A drone's small camera is tilted by a gear on its right pivot. Please design that gear.

Everything is measured from the pivot axis, with the camera level. The gear's seat is 4.4 mm across with two flats, front and rear, 3.6 mm apart. It is 2 mm long and ends at a shoulder of 6.6 mm diameter. From that shoulder to the wall of the nose there is 2.15 mm.

The driving pinion has 23 teeth of module 0.5, 20 degrees, in PA6. Its axis is 13.25 mm away, to the rear and 13 degrees below level. The camera turns 92 degrees each way.

The camera's front plate begins 7.2 mm ahead of the axis and reaches 0.9 mm sideways into the gear's space. It turns with the gear.

A slip clutch limits the torque here to about 20 mN m. There is no lubrication. The gear must not work loose or turn on its seat. Quantity: 200,000 a year.

A centre distance of 13.25 mm with a 23-tooth pinion fixes 30 teeth: 0.5 x (23 + 30) / 2. Only 19 are cut. They span 108 degrees to each side of the pinion's direction, enough for 92 degrees of travel. A full ring would reach 8 mm and strike the front plate at 7.2 mm; the plain rim there is 6.9 mm.

At 20 mN m the tooth force is 20 / 7.5 = 2.7 N. Over a 2 mm face that is about 7 MPa at the tooth root, light for acetal. Acetal also runs dry against PA6.

The bore copies the seat's two flats, 0.02 mm tight on each side, and is pressed on up to the shoulder. A 0.3 mm lead-in starts it.

Between hub and rim the gear is cored to a 1 mm web, so that it cools evenly and stays round. It is injection moulded, with the gate on the plain part of the rim, away from the teeth.

CAD program (build123d, mm):

```python
"""Sector gear. Its teeth face the pinion when the camera is level.

Drawn with the pivot axis along z: x points forward, y up, and the face at z = 0 meets the shoulder.
"""

import math
from build123d import *

GEAR_SEAT_D = 4.4
GEAR_SEAT_FLATS = 3.6
MODULE = 0.5
SECTOR_TEETH = 30
SECTOR_CUT = 19
BACKLASH = 0.08
GEAR_W = 2
GEAR_WEB = 1
GEAR_RIM = 1.3
MESH_ANGLE = 13  # degrees that the pinion's axis lies below the pivot's level
LEAD_IN = 0.3


def gear_seat(play):
    """The two flats on which the sector gear sits."""
    with BuildSketch() as seat:
        Circle(GEAR_SEAT_D / 2 + play)
        Rectangle(GEAR_SEAT_FLATS + 2 * play, 2 * GEAR_SEAT_D, mode=Mode.INTERSECT)
    return seat.sketch


def gear_outline(teeth, kept):
    """Involute teeth, 20 degrees, `kept` of them about the +x axis."""
    pitch = MODULE * teeth / 2
    base, root, tip = pitch * math.cos(math.radians(20)), pitch - 1.25 * MODULE, pitch + MODULE
    involute = lambda r: math.tan(a := math.acos(min(base / r, 1))) - a
    half = lambda r: (math.pi * MODULE / 2 - BACKLASH) / (2 * pitch) + involute(pitch) - involute(r)
    at = lambda r, angle: (r * math.cos(angle), r * math.sin(angle))
    radii, step = (root, (root + tip) / 2 - 0.15, pitch + MODULE / 2, tip), 2 * math.pi / teeth
    with BuildSketch() as gear:
        with BuildLine():
            for k in range(kept):
                mid = (k - kept // 2) * step
                for side in (-1, 1):
                    Spline(*[at(r, mid + side * half(r)) for r in radii])
                Line(at(tip, mid - half(tip)), at(tip, mid + half(tip)))
                gap = step * (teeth - kept + 1 if k == kept - 1 else 1)
                ThreePointArc(at(root, mid + half(root)), at(root, mid + gap / 2), at(root, mid + gap - half(root)))
        make_face()
    return gear.sketch


def gear_recess(teeth, bore):
    """The ring that is cored out between hub and rim."""
    with BuildSketch() as recess:
        Circle(MODULE * (teeth / 2 - 1.25) - GEAR_RIM)
        Circle(bore / 2 + GEAR_RIM, mode=Mode.SUBTRACT)
    return recess.sketch


with BuildPart() as gear:
    with BuildSketch():
        add(gear_outline(SECTOR_TEETH, SECTOR_CUT).rotate(Axis.Z, 180 + MESH_ANGLE))
        add(gear_seat(-0.02), mode=Mode.SUBTRACT)
    extrude(amount=GEAR_W)
    extrude(gear_recess(SECTOR_TEETH, GEAR_SEAT_D), amount=GEAR_W - GEAR_WEB, mode=Mode.SUBTRACT)
    extrude(gear_seat(LEAD_IN), amount=LEAD_IN + 0.05, taper=45, mode=Mode.SUBTRACT)

result = gear.part
```
